Design the lid of a small duct crawler. It closes the top and both ends of an open tray and carries lamps, camera and cable socket. X is right, Y forward, Z up from the ground.

- Tray: 100 wide, ends at Y = -84.5 and 73.5, top at Z = 69.5, upper corners of 4 mm radius. A seal between needs a 2 mm gap. M3 threads at both ends, X = ±37, Z = 23; the screws pass through 5.4 mm sleeves.
- Wheels turn beyond X = ±54.
- Rear: socket at Z = 39 with an 18 mm body and four M3 screws on a 27 mm square. The cable pulls it back with 60 N.
- Front: camera nose, 22 mm, at Z = 47, with M3 screws at X = ±14.
- Top: lamp screws, M3 from below, at X = ±30, Y = 19 and 33; a wire grommet for a 9 mm hole at Y = -4.

Keep the lower edges at Z = 17, clear of duct joints. IP54, 60 a year.

One sheet folded twice gives a top and two ends with no seam. I choose 1.5 mm steel DC01, cut by laser and powder coated.

The 60 N act on the rear wall 16 mm above its screws at Z = 23. That bends it with 60 x 16 = 960 N mm at most. Across the socket's hole 84.5 mm of sheet remain, so, taken as a plain strip, the wall sees about 960 / 31.7 = 30 MPa.

The inner faces lie 2 mm off the tray all round: Y = -86.5 and 75.5, Z = 71.5. The folds have a 6 mm inside radius, concentric with the tray's 4, so the seal is squeezed evenly round the corners. At 103 mm wide the lid covers the tray's edges and stays 2.5 mm from the wheels.

The socket's screws get 4.2 mm holes for clinch nuts, so it goes on from outside. The holes at Z = 23 are 5.4 mm for the sleeves, which stop the screws from crushing the seal. The lower corners are rounded by 1 mm for the hands.

CAD program (CadQuery, mm):

```python
"""Cover."""

import cadquery as cq

COVER_W, COVER_T, COVER_R = 103, 1.5, 6
REAR, FRONT, DECK, COVER_EDGE = -88, 77, 73, 17
COVER_CORNER = 1
COVER_SCREW_X, COVER_SCREW_Z = 37, 23
SPACER_D = 5.4
GROMMET_Y = -4
GROMMET_HOLE = 9
CLEAR = {2: 2.2, 3: 3.4, 4: 4.5, 6: 6.6}
CLINCH_HOLE = {3: 4.2, 4: 5.4}
LAMP_X = 30
LAMP_Y = -4
LAMP_SCREWS = (23, 37)
CAMERA_Z = 47
EYE_SCREWS = 28
EYE_HOLE = 22.4
SOCKET_Z = 39
SOCKET_SCREWS = 27
SOCKET_HOLE = 18.5

LAMP_SCREW_PLACES = [(side * LAMP_X, LAMP_Y + z) for side in (1, -1) for z in LAMP_SCREWS]
COVER_SCREWS = [(side * COVER_SCREW_X, COVER_SCREW_Z) for side in (1, -1)]


def block(inset):
    """Block with rounded top bends, inset from the cover's outer faces."""
    return (
        cq.Workplane("XY", origin=(0, (REAR + FRONT) / 2, COVER_EDGE))
        .rect(COVER_W, FRONT - REAR - 2 * inset)
        .extrude(DECK - COVER_EDGE - inset)
        .edges("|X and >Z")
        .fillet(COVER_R + COVER_T - inset)
    )


cover = block(0).cut(block(COVER_T))
cover = cover.edges("|Y").edges("<Z").fillet(COVER_CORNER)

# Cover screws, through both legs
cover = (
    cover.copyWorkplane(cq.Workplane("XZ", origin=(0, REAR, 0)))
    .pushPoints(COVER_SCREWS)
    .hole(SPACER_D)
)

# Socket, in the rear leg
cover = (
    cover.copyWorkplane(cq.Workplane("XZ", origin=(0, REAR, SOCKET_Z)))
    .pushPoints([(0, 0)])
    .hole(SOCKET_HOLE, COVER_T)
    .rarray(SOCKET_SCREWS, SOCKET_SCREWS, 2, 2)
    .hole(CLINCH_HOLE[3], COVER_T)
)

# Camera eye, in the front leg
cover = (
    cover.copyWorkplane(cq.Workplane("ZX", origin=(0, FRONT, CAMERA_Z)))
    .pushPoints([(0, 0)])
    .hole(EYE_HOLE, COVER_T)
    .pushPoints([(0, -EYE_SCREWS / 2), (0, EYE_SCREWS / 2)])
    .hole(CLEAR[3], COVER_T)
)

# Grommet and lamp screws, in the web
cover = (
    cover.copyWorkplane(cq.Workplane("XY", origin=(0, 0, DECK)))
    .pushPoints([(0, GROMMET_Y)])
    .hole(GROMMET_HOLE)
    .pushPoints(LAMP_SCREW_PLACES)
    .hole(CLEAR[3])
)

result = cover
```
